An encoder reads the motor angle of a robot joint from a magnet ring that needs a holder on the brake's hub. Sizes in millimetres, from the face that the ring lies on (z 0), forward to the hub.
- Magnet ring: 42 x 55 x 1, bonded on the rear side. Chips stand still 0.5 behind it.
- Hub: face at z 3.3, 25 square with its corners turned to 29 across, bore 20, four M2 threads on 24.5 from 45°. Its shaft starts at z 4.5.
- Speed: 3,030 rpm.
- Inside: a second ring's holder, 33 across, reaches forward to z 1 and turns at 30 rpm, and a 14.98 tube passes right through.
- Outside: a housing wall with a 57 opening.
- In front: the brake's end plate from z 2.5, bore 39.
- The brake's coil lies just in front, and its field should be kept from the ring. The ring also needs iron behind it.
- 1,500 a year.

Steel answers both magnetic demands, as back iron and as a screen, so I use free-cutting 11SMnPb30, turned, drilled, tumbled and blackened.

The shape is a shallow dish. The rim is 55 mm across and 2 mm thick, which leaves 0.5 mm to the brake's end plate. The middle steps down to 38 mm and passes through that plate's bore to the hub. From the rear it is hollowed to 36 mm, 1.5 mm deep, so the slow holder has 1.5 mm around it and 0.5 mm in front.

That leaves a web of 1.8 mm. Four countersunk screws lie flush in it, because the other holder turns right behind them.

A 41.96 mm pilot centres the ring and ends 0.2 mm below its face. A 19.97 mm spigot centres the carrier in the hub's bore, and a 17 mm hole clears the tube by 1 mm.

CAD program (CadQuery, mm):

```python
"""Motor ring carrier."""

import cadquery as cq

COVER_L = 10.5
Z_MIDDLE = COVER_L
SEAM = 0.2
LEAD = 0.3
SLIP = 0.03
BOND = 0.04
CLEAR = {2: 2.4, 2.5: 2.9, 3: 3.4}  # ISO 273 medium

MAIN_BEARING = (20, 32, 7)  # 6804
BEARING_CLIP = (19, 1.2, 28.4)  # DIN 471 20: groove, thickness, over the lugs when spread
MIDDLE_RECESS = 1.6
Z_BASE = Z_MIDDLE + MIDDLE_RECESS  # the face that carries the boards
Z_BRAKE_SEAT = 29
Z_MAIN_BEARING = Z_BRAKE_SEAT  # rear face of the shaft's bearing
HUB_L = 10
Z_HUB = Z_MAIN_BEARING - BEARING_CLIP[1] - HUB_L
CARRIER_SCREWS = (24.5, 4, 45)  # bolt circle, count, first angle
MOTOR_TRACK = (42, 55)
TRACK_T, TRACK_PILOT, READ_GAP, CHIP_SIZE = 1, 0.8, 0.5, (5, 5, 0.9)
Z_TRACK = Z_BASE + CHIP_SIZE[2] + READ_GAP
Z_CARRIER = Z_TRACK + TRACK_T  # both carriers have their origin in the face that the ring lies on
WEB_FROM, WEB_TO, WEB_BORE, SINK_D = 1.5, Z_HUB - Z_CARRIER, 17, 4.5

pilot_r = (MOTOR_TRACK[0] - BOND) / 2
track_r = MOTOR_TRACK[1] / 2
spigot_r = (MAIN_BEARING[0] - SLIP) / 2

# the outside from rear to front, then the inside back to the rear, as (radius, z)
carrier = (
    cq.Workplane("XZ")
    .polyline([
        (pilot_r - SEAM, -TRACK_PILOT),
        (pilot_r, -TRACK_PILOT + SEAM),
        (pilot_r, 0),
        (track_r, 0),
        (track_r, 2 - SEAM),
        (track_r - SEAM, 2),
        (38 / 2, 2),
        (38 / 2, WEB_TO - SEAM),
        (38 / 2 - SEAM, WEB_TO),
        (spigot_r, WEB_TO),
        (spigot_r, WEB_TO + 1 - LEAD),
        (spigot_r - LEAD, WEB_TO + 1),
        (WEB_BORE / 2, WEB_TO + 1),
        (WEB_BORE / 2, WEB_FROM),
        (36 / 2, WEB_FROM),
        (36 / 2, -TRACK_PILOT),
    ])
    .close()
    .revolve(360, (0, 0), (0, 1))
)

# screws sunk from the rear of the web
web_rear = cq.Plane(origin=(0, 0, WEB_FROM), xDir=(1, 0, 0), normal=(0, 0, -1))
screw_circle, screw_count, screw_first = CARRIER_SCREWS
carrier = (
    carrier.copyWorkplane(cq.Workplane(web_rear))
    .polarArray(screw_circle / 2, screw_first, 360, screw_count)
    .cskHole(CLEAR[2], SINK_D, 90)
)

result = carrier
```
